Closing the rear of a joint motor, this plate holds the shaft's 47 x 7 mm bearing, a 5.9 N m brake and the electronics. From the housing's rear face (107 mm bore; M4 ties at radius 59, every 45° from 22.5°; M2.5 cover screws at 59, every 90° from 45°; cover skirt 127 mm), the bearing spans 8 to 15 mm inward, clamped by the brake on three M3 screws (30: 65, 185, 305°), and a 38.8 mm shaft nut turns behind it; the winding starts at 11.5 mm beyond radius 41, the rotor at 14.5. Board standoffs with M3 studs seat at 6 mm (31: 35, 155, 275°, over a 0.8 mm magnetic shield; 47: 45, 75.5, 102, 135, 225, 315°), 3 mm pins stand at 59, 51° and 30, 140°, a 10 x 10 mm motor plug passes near 44, 208°, and a 7 mm brake plug at 30, 350°; 1,000 yearly.

The boards want depth behind the plate and the winding wants it in front, so the plate is a shallow cup. A 3 mm flange lies on the housing, a 2 mm wall steps inward, and a 4 mm floor carries the standoffs 6 mm inside the housing.

It is 6061-T6, turned and then milled. The 106.99 mm pilot and the bearing seat are cut in one chucking, to keep the rotor centred in the stator.

A 72 mm hub thickens the middle. Its bearing seat is 5.3 mm deep, so the 7 mm bearing stands 1.7 mm proud and the brake clamps its outer ring against a 2 mm shoulder. The brake's screw heads sink 5.7 mm into the hub from behind.

A window between radii of 37.5 and 50.3 mm, 22° wide, passes the motor's plug, and an 8 mm hole the brake's. Both units can therefore be tested with their leads already fitted.

The model, in OpenSCAD:

```openscad
// Rear plate. z = 0 is the flange's rear face, and z points into the motor; the housing's rear face lies at z = 3.

$fn = 96;
FINE = 360;  // facets of the large radii
EPS = 0.01;

BREAK = 0.3;  // edge break
LEAD = 0.5;  // lead-in of seats and spigots
SLIP = 0.03;
K5 = 0.01;
CLOSE = 0.01;  // on the diameter: the pilot's play in the housing's bore
CLEAR_M2_5 = 2.9;
CLEAR_M3 = 3.4;
CLEAR_M4 = 4.5;
COVER_SKIRT_D = 127;
COVER_SCREWS = [for (k = [0:3]) 45 + 90 * k];
FLUTE_GROUPS = 8;
TIE_R = 59;
TIES = [for (k = [0:FLUTE_GROUPS - 1]) 22.5 + 45 * k];
HOUSING_REAR_D = 107;
PIN_D = 3;
PLATE_PIN = [TIE_R, 51];
STACK_PIN = [30, 140];
REAR_BEARING = [35, 47, 7];
PLATE_FLANGE_T = 3;
PLATE_PILOT_H = 3;
PLATE_ROOM_D = 102;
PLATE_WALL_D = 106;
PLATE_FLOOR = 9;
PLATE_TOP = 13;
PLATE_HUB_D = 72;
PLATE_H = 16.3;
PLATE_THROAT = 43;
PLATE_SHOULDER = 2;
BRAKE_CBORE_D = 6;
BRAKE_CBORE = 5.7;
MOTOR_WAY = [37.5, 50.3, 208, 11, 2];  // a window that passes the motor's plugs: radii, middle and half angle, corner
BRAKE_WAY = [30, 350];  // the brake's plug passes straight through plate, shield and both boards
BRAKE_WAY_D = 8;
BRAKE_R = 30;
BRAKE_POSTS = [65, 185, 305];
HEAD_POSTS = [35, 155, 275];
HEAD_POST_R = 31;
BOARD_POSTS = [for (k = [0:3]) 45 + 90 * k];
BOARD_POST_R = 47;
BOARD_RESTS = [75.5, 102];  // two more standoffs, which prop the board where a thermal pad presses it from behind

// Corners of the half section: radius, z and, where there is one, the chamfer.
PLATE_OUT = [
    [(COVER_SKIRT_D - 2 * SLIP) / 2, 0, LEAD],
    [(COVER_SKIRT_D - 2 * SLIP) / 2, PLATE_FLANGE_T, BREAK],
    [(HOUSING_REAR_D - CLOSE) / 2, PLATE_FLANGE_T],
    [(HOUSING_REAR_D - CLOSE) / 2, PLATE_FLANGE_T + PLATE_PILOT_H],
    [PLATE_WALL_D / 2, PLATE_FLANGE_T + PLATE_PILOT_H + 1],
    [PLATE_WALL_D / 2, PLATE_TOP, LEAD],
    [PLATE_HUB_D / 2, PLATE_TOP],
    [PLATE_HUB_D / 2, PLATE_H, LEAD]
];
PLATE_IN = [
    [PLATE_ROOM_D / 2, 0, BREAK],
    [PLATE_ROOM_D / 2, PLATE_FLOOR],
    [PLATE_THROAT / 2, PLATE_FLOOR, BREAK],
    [PLATE_THROAT / 2, PLATE_FLOOR + PLATE_SHOULDER],
    [(REAR_BEARING[1] + K5) / 2, PLATE_FLOOR + PLATE_SHOULDER],
    [(REAR_BEARING[1] + K5) / 2, PLATE_H, LEAD]
];

function polar(radius, angle) = radius * [cos(angle), sin(angle)];
function xy(corner) = [corner[0], corner[1]];
function toward(from, to, size) = from + size * (to - from) / norm(to - from);
function reversed(list) = [for (i = [len(list) - 1:-1:0]) list[i]];

// Places its children on a bolt circle, each with its x pointing outward.
module circle_of(radius, angles, z = 0) {
    for (angle = angles)
        rotate([0, 0, angle]) translate([radius, 0, z]) children();
}

module hole(d) {
    translate([0, 0, -EPS]) cylinder(d = d, h = PLATE_H + 2 * EPS);
}

// Half section for a revolve.
module section(outside, inside) {
    corners = concat(outside, reversed(inside));
    n = len(corners);
    polygon([
        for (i = [0:n - 1])
            let (corner = corners[i], p = xy(corner))
                each len(corner) == 3
                    ? [toward(p, xy(corners[(i + n - 1) % n]), corner[2]),
                       toward(p, xy(corners[(i + 1) % n]), corner[2])]
                    : [p]
    ]);
}

// Part of a ring, with rounded corners.
module sector(inner, outer, middle, half, corner) {
    offset(r = corner) offset(delta = -corner)
        intersection() {
            difference() {
                circle(outer, $fn = FINE);
                circle(inner, $fn = FINE);
            }
            polygon([[0, 0], polar(2 * outer, middle - half), polar(2 * outer, middle + half)]);
        }
}

difference() {
    rotate_extrude($fn = FINE) section(PLATE_OUT, PLATE_IN);

    circle_of(TIE_R, TIES) hole(CLEAR_M4);
    circle_of(TIE_R, COVER_SCREWS) hole(CLEAR_M2_5);

    circle_of(BRAKE_R, BRAKE_POSTS) hole(CLEAR_M3);
    circle_of(BRAKE_R, BRAKE_POSTS, PLATE_FLOOR - EPS)
        cylinder(d = BRAKE_CBORE_D, h = BRAKE_CBORE + EPS);

    // M3, through
    circle_of(BOARD_POST_R, concat(BOARD_POSTS, BOARD_RESTS)) hole(3);
    circle_of(HEAD_POST_R, HEAD_POSTS) hole(3);

    for (pin = [PLATE_PIN, STACK_PIN])
        translate(polar(pin[0], pin[1])) hole(PIN_D);

    translate(polar(BRAKE_WAY[0], BRAKE_WAY[1])) hole(BRAKE_WAY_D);

    translate([0, 0, -EPS]) linear_extrude(PLATE_H + 2 * EPS)
        sector(MOTOR_WAY[0], MOTOR_WAY[1], MOTOR_WAY[2], MOTOR_WAY[3], MOTOR_WAY[4]);
}
```
